- Seals the open front of a buffer tray against a glass sandwich, again and again, without grease.
- Datum: centre of the tray front's lower edge; x sideways, z up.
- Tray front: flat, x ±186, z 0 to 54. Its mouth is x ±164 from z 17 upward, with 6 mm lower corners.
- Glass: 366 mm wide. The rear plate ends at z 30.2 to 31; the front plate goes on up, its face 5.2 mm further from the tray.
- The tray front stands 4.2 mm from the rear plate when sealed, with play taken up, and 9.9 mm when withdrawn. The glass must then lift past.
- Closing force: 80 N a side, 100 N at most. Glass and tray bow slightly at mid-span.
- Buffer to z 42, up to 55 °C.
- 200 a year.

Only 80 N a side must seal a mouth 328 mm wide, so the contact has to be narrow and soft. The gasket is silicone of 20 Shore A, pressed in a two-part mould, with a flat back for gluing and all ribs along the pull.

A 2.7 mm base carries two U-shaped ribs, 0.6 mm wide and 2 mm high. Their tips stand at 4.7 mm, so the 4.2 mm gap squeezes them by 0.5 mm. They are crowned by 0.2 mm at the middle to follow the bow. Twenty-six cross ribs along the bottom confine a leak there to one cell.

Above z 31 the legs thicken to 9.9 mm, which reaches the front plate with the same squeeze. Withdrawn, they lie level with the rear plate's face, so the glass lifts past. Tapered ramps under this step wedge onto the rear plate's top edge and fill the 0 to 0.8 mm left there.

Side flanges 12 mm high, 0.5 mm off the glass edges, centre the sandwich.

The part in CadQuery (millimetres):

```python
"""Gasket. Lies on its back, ribs up."""

import cadquery as cq

TRAY_X = 186
TRAY_H = 54
BATH_X = 164
FLOOR = 17
FLOOR_R = 6
GASKET_LOW, GASKET_T, RIB_H, RIB_W, RIB_Z = 4.5, 2.7, 2, 0.6, (8, 14.5)
CROWN = 0.2
RIB_PITCH, RIB_COUNT, LEG_RIBS = 12.4, 26, (168, 176)
STEP_Z, STEP_H = 31, 5.2  # the short glass ends 0 to 0.8 under the step; the leg tops reach over it to the long one
RAMP_W, RAMP_ROOT, RAMP_TIP, RAMP_LEAD = 2, 2.5, 1, 0.5  # closing the tray wedges these ribs onto the short glass's top edge
WRAP_W, WRAP_H = 2.5, 12


def pad(u0, u1, v0, v1, h):
    return (
        cq.Workplane("XY")
        .center((u0 + u1) / 2, (v0 + v1) / 2)
        .rect(abs(u1 - u0), abs(v1 - v0))
        .extrude(h)
    )


tips = GASKET_T + RIB_H
top = tips + STEP_H

bath = pad(-BATH_X, BATH_X, FLOOR, 2 * TRAY_H, GASKET_T).edges("|Z").fillet(FLOOR_R)
p = pad(-TRAY_X, TRAY_X, GASKET_LOW, TRAY_H, GASKET_T).cut(bath)

# two sealing ribs, and cross ribs that confine a leak to one cell
ribs = pad(-LEG_RIBS[1], LEG_RIBS[1], RIB_Z[1] - RIB_W / 2, RIB_Z[1] + RIB_W / 2, WRAP_H)
for x, z in zip(reversed(LEG_RIBS), RIB_Z):
    outer = pad(-x - RIB_W / 2, x + RIB_W / 2, z - RIB_W / 2, TRAY_H, WRAP_H)
    inner = pad(-x + RIB_W / 2, x - RIB_W / 2, z + RIB_W / 2, TRAY_H, WRAP_H)
    ribs = ribs.union(outer.cut(inner))
cross_ribs = (
    cq.Workplane("XY", origin=(0, sum(RIB_Z) / 2, 0))
    .rarray(RIB_PITCH, 1, RIB_COUNT, 1)
    .rect(RIB_W, RIB_Z[1] - RIB_Z[0])
    .extrude(WRAP_H)
)
p = p.union(ribs.union(cross_ribs))

crown = (
    cq.Workplane("XZ")
    .moveTo(-BATH_X, tips)
    .threePointArc((0, tips + CROWN), (BATH_X, tips))
    .lineTo(TRAY_X, tips)
    .lineTo(TRAY_X, 0)
    .lineTo(-TRAY_X, 0)
    .lineTo(-TRAY_X, tips)
    .close()
    .extrude(-TRAY_H)
)
p = p.intersect(crown)

for s in (-1, 1):
    p = p.union(pad(s * BATH_X, s * TRAY_X, STEP_Z, TRAY_H, top))
    p = p.union(pad(s * (TRAY_X - WRAP_W), s * TRAY_X, GASKET_LOW, TRAY_H, WRAP_H))
    for x in LEG_RIBS:
        ramp = (
            cq.Workplane("YZ", origin=(s * x, 0, 0))
            .polyline([
                (STEP_Z - RAMP_ROOT, 0),
                (STEP_Z, 0),
                (STEP_Z, top),
                (STEP_Z - RAMP_TIP + RAMP_LEAD, top),
                (STEP_Z - RAMP_TIP, top - RAMP_LEAD),
            ])
            .close()
            .extrude(RAMP_W / 2, both=True)
        )
        p = p.union(ramp)

result = p
```
